In each barrel of a carburetor, this part strengthens the suction of the air stream and releases the fuel into it. Distances count from the point where the barrel's axis meets the fuel hole's axis. The barrel is 42.8 mm wide there and narrows to a throat of 34.9 or 36.5 mm, 19 mm further down. The fuel hole, 6.000 to 6.012 mm, runs radially from the barrel wall to the floor of a 7.5 mm counterbore, 29 mm out, which can be reached from outside. Each barrel takes up to 88 litres of air and 11 cm³ of petrol a second. The part must never come loose, because it would fall into the engine. 120,000 are needed a year.

The part is a small venturi on a hollow leg. I die-cast it in zinc, since 120,000 a year repay the die and the curved ring would be slow to machine. The ring narrows to 10 mm exactly where the fuel enters, then widens to 13.4 mm. It ends 19 mm down, at the barrel's own throat, where the surrounding suction is strongest. Its rim is 1 mm thick there and blocks 45 mm² of 957, under 5 %.

The leg is 7.6 mm thick, milled down to 6.04 mm over its last 8 mm. The shoulder stops against the barrel wall, and the fit is up to 0.04 mm tight. Friction alone isn't enough for a part above an engine, so the end is swaged out to 7.2 mm inside the counterbore. A 3.6 mm drilling carries the fuel at about 1 m/s and leaves 1.2 mm of wall in the thin part of the leg.

The model, in CadQuery:

```python
"""Booster."""

import cadquery as cq

DRAFT = 2
LEG_D, LEG_SHOULDER, BOOSTER_LEG, LEG_SEAT = 6, 7.6, 29, 7.95
BOOSTER = [(6.7, -19), (7.7, -19), (8.3, 0), (7.8, 7), (6.8, 7), (5.2, 3), (5, 0)]
PEEN = (0.6, 0.7)
STUD_TAIL = 1.2
BOOSTER_HOLE = (3.6, BOOSTER_LEG - 3)  # diameter, depth

# Leg with its shoulder, seat and peened end
leg = (
    cq.Workplane("XZ")
    .workplane(offset=5.6)
    .circle(LEG_SHOULDER / 2)
    .extrude(BOOSTER_LEG - LEG_SEAT - 5.6)
    .faces("<Y")
    .workplane()
    .circle((LEG_D + 0.04) / 2)
    .extrude(LEG_SEAT)
    .faces("<Y")
    .workplane()
    .circle(LEG_D / 2 + PEEN[0])
    .extrude(PEEN[1], taper=DRAFT)
)

# The hole runs up the leg and opens into the booster
d, depth = BOOSTER_HOLE
hole = (
    cq.Workplane("XZ")
    .workplane(offset=BOOSTER_LEG + STUD_TAIL)
    .circle(d / 2)
    .extrude(-depth)
)

booster = (
    cq.Workplane("XZ")
    .polyline(BOOSTER)
    .close()
    .revolve(360, (0, 0, 0), (0, 1, 0))
    .union(leg)
    .cut(hole)
)

result = booster
```
